The nut turns a drill chuck's rotation into jaw travel. Distances are rearward from the chuck's nose.

- Three jaws at 14° to the axis carry right-hand buttress teeth of 1.25 mm pitch, load flanks square to the axis, the others at 45°. Pitch radius is 8.24 mm at 16.15, growing rearward at 14°.
- The cap's inner face at 16.05 keeps you from moving forward. Its skirt bore is 28.2 mm.
- Thirty-six 2 mm balls behind you run on a 23.6 mm circle centred at 24. They take 4,300 N, directed rearward and outward 20° from the axis.
- A pinion on a radial axis at 13 has 10 teeth, module 0.7, 20° pressure angle, profile shift 0.5, tip diameter 8.8 mm. Its teeth start 12 mm from the chuck's axis. It must turn you at 3.5 to 1, with 6.5 N m.
- A hand sleeve, bore 26 mm, is pressed on from the rear against a stop at 19 and brings 3 N m.

Greased, not sealed. Yearly need: 4,000.

Thread, gear teeth and ball track all want a hard skin, while the teeth need a tough core. That points to 16MnCr5, turned and milled, then case-hardened, with the seat, front face and track ground.

Thirty-five crown teeth give the 3.5 ratio. They lie between about 12 and 13.9 mm radius, and their flanks lean from about 16° at the inner end to 34° at the rim, to follow the pinion across the face. The 27.8 mm crown clears the skirt by 0.2 mm all round.

The conical thread is cut as seven turns and is open at both ends, so the cutter can enter and leave. Its front face at 16.15 mm leaves 0.1 mm of float to the cap.

The sleeve seat is 26.05 mm, 0.05 mm tight, and the crown's back is its stop. The ball track has a 1.06 mm radius and rises on the inner side, opposite the outward push.

The part in FreeCAD (millimetres):

```python
"""Nut."""

import FreeCAD as App
import Part
from FreeCAD import Vector
from math import acos, cos, pi, radians, sin, tan

LEAD_IN = 0.5
PLAY = 0.1
GAP = 0.2
NUT_TIGHT = 0.05
SLANT, JAW_OUT, TIP_R = 14, 12.5, 2.1
STROKE = 12.4  # along the chuck's axis: opens past 6.5
PITCH = 1.25
NUT_TURNS = 7
THREAD_SINK, CREST, ROOT = 1, 0.22, 0.55  # pitch cone under the jaws' backs, crest and root from it
NUT_FRONT, NUT_SHOULDER, NUT_BACK = 16.15, 19, 23
NUT_HUB_D, NUT_SEAT_D, CROWN_D = 21, 26, 27.8
CROWN_TEETH, CROWN_TIP, CROWN_ROOT_R, CROWN_BACKLASH = 35, 16.25, 0.5, 0.25  # face gear, contact ratio 1.5
BALL_D = 2
BALL_CIRCLE = 23.6
BALL_AT = 24
TRACK_R, TRACK_ARC, CONTACT_ANGLE = 1.06, 50, 70
PINION_AT = 13
NOTCH_FLOOR = 12
MODULE, TEETH, SHIFT, PRESSURE_ANGLE = 0.7, 10, 0.5, 20  # stub teeth
TAPER = tan(radians(SLANT))
JAW_SHOULDER = NUT_FRONT - STROKE
THREAD_START = JAW_SHOULDER + STROKE // PITCH * PITCH
BASE_R = MODULE * TEETH / 2 * cos(radians(PRESSURE_ANGLE))
HALF_TOOTH = pi / 2 / TEETH + (1 + 2 * SHIFT / TEETH) * tan(radians(PRESSURE_ANGLE)) - radians(PRESSURE_ANGLE)  # on the base circle


def back_r(z):
    """Radius of the cone on which the jaws' round backs lie."""
    return TIP_R + (z + JAW_OUT) * TAPER


def pitch_r(z):
    return back_r(z) - THREAD_SINK


def track(side):
    """Points on the ball track of the nut (-1) or the race (1), from its floor to its lip."""
    shift = side * (TRACK_R - BALL_D / 2)
    x = BALL_CIRCLE / 2 - shift * cos(radians(CONTACT_ANGLE))
    z = BALL_AT - shift * sin(radians(CONTACT_ANGLE))
    return [(x + side * TRACK_R * sin(radians(a)), z + side * TRACK_R * cos(radians(a))) for a in range(0, TRACK_ARC + 1, 10)]


def nut_outside():
    seat, floor = (NUT_SEAT_D + NUT_TIGHT) / 2, track(-1)[0][1]
    return [(NUT_HUB_D / 2, NUT_FRONT), (NUT_HUB_D / 2 + LEAD_IN, CROWN_TIP), (CROWN_D / 2, CROWN_TIP),
            (CROWN_D / 2, NUT_SHOULDER), (seat, NUT_SHOULDER), (seat, floor - LEAD_IN), (seat - GAP, floor)]


def nut_inside():
    mouth = pitch_r(NUT_BACK) + ROOT + GAP
    return [(mouth, track(-1)[-1][1]), (mouth, NUT_BACK), *[(pitch_r(z) - CREST, z) for z in (NUT_BACK - PITCH, NUT_FRONT)]]


def crown_space():
    """A tooth space from the rim inward: (r, flank angle, z of the root arc's centre). At each r it is the rack that rolls with the pinion."""
    rows = []
    for share in (1, 0.75, 0.5, 0.25, 0):
        r = NOTCH_FLOOR + share * (CROWN_D / 2 + PLAY - NOTCH_FLOOR)
        angle = acos(BASE_R * CROWN_TEETH / TEETH / r)
        rows.append((r, angle, PINION_AT + (BASE_R * (angle + HALF_TOOTH) + CROWN_BACKLASH / 2 - CROWN_ROOT_R) / sin(angle)))
    return rows


def inner_edges(shape):
    """Edges of the end face nearest the axis, from the lowest up."""
    face = min(shape.Faces, key=lambda f: f.CenterOfMass.x)
    return sorted(face.Edges, key=lambda e: e.CenterOfMass.z)


sections = []
for r, angle, z in crown_space():
    half = CROWN_ROOT_R / cos(angle) + (z - NUT_FRONT) * tan(angle)
    root_y, root_z = CROWN_ROOT_R * cos(angle), z + CROWN_ROOT_R * sin(angle)
    left, right = Vector(r, -half, NUT_FRONT), Vector(r, half, NUT_FRONT)
    root_left, root_right = Vector(r, -root_y, root_z), Vector(r, root_y, root_z)
    sections.append(Part.Wire([
        Part.makeLine(left, right),
        Part.makeLine(right, root_right),
        Part.Arc(root_right, Vector(r, 0, z + CROWN_ROOT_R), root_left).toShape(),
        Part.makeLine(root_left, left),
    ]))
tooth_space = Part.makeLoft(sections, True, False, False, 8)

# rounded inner end of the tooth space
bottom, flank, other_flank, root = inner_edges(tooth_space)
bottom = Part.makeLine(*[vertex.Point for vertex in bottom.Vertexes])
end = Part.Face(Part.Wire([bottom, flank, root, other_flank])).extrude(Vector(-CROWN_ROOT_R, 0, 0))
end = end.makeFillet(0.9 * CROWN_ROOT_R, inner_edges(end)[1:])
tooth_space = tooth_space.fuse(end)

floor, _, middle, *_, lip = [Vector(x, 0, z) for x, z in track(-1)]
outline = Part.makePolygon([lip, *[Vector(x, 0, z) for x, z in nut_inside() + nut_outside()], floor])
profile = Part.Wire([*outline.Edges, Part.Arc(floor, middle, lip).toShape()])
nut = Part.Face(profile).revolve(Vector(0, 0, 0), Vector(0, 0, 1), 360)

lead = PITCH / cos(radians(SLANT))  # along the cone
helix = Part.Wire([
    Part.makeHelix(lead, lead, pitch_r(z), SLANT).translated(Vector(0, 0, z)).Edges[0]
    for z in (THREAD_START + turn * PITCH for turn in range(NUT_TURNS))
])
thread_r = pitch_r(THREAD_START) + ROOT
thread_profile = Part.makePolygon([
    Vector(thread_r, 0, THREAD_START),
    Vector(thread_r - 2 * ROOT, 0, THREAD_START),
    Vector(thread_r - 2 * ROOT, 0, THREAD_START - 2 * ROOT),
    Vector(thread_r, 0, THREAD_START),
])
thread = helix.makePipeShell([thread_profile], True, True, 1)
nut = nut.cut(thread)

crown = [tooth_space.rotated(Vector(0, 0, 0), Vector(0, 0, 1), 360 / CROWN_TEETH * i) for i in range(CROWN_TEETH)]
nut = nut.cut(crown)

result = nut
Part.show(result)
```
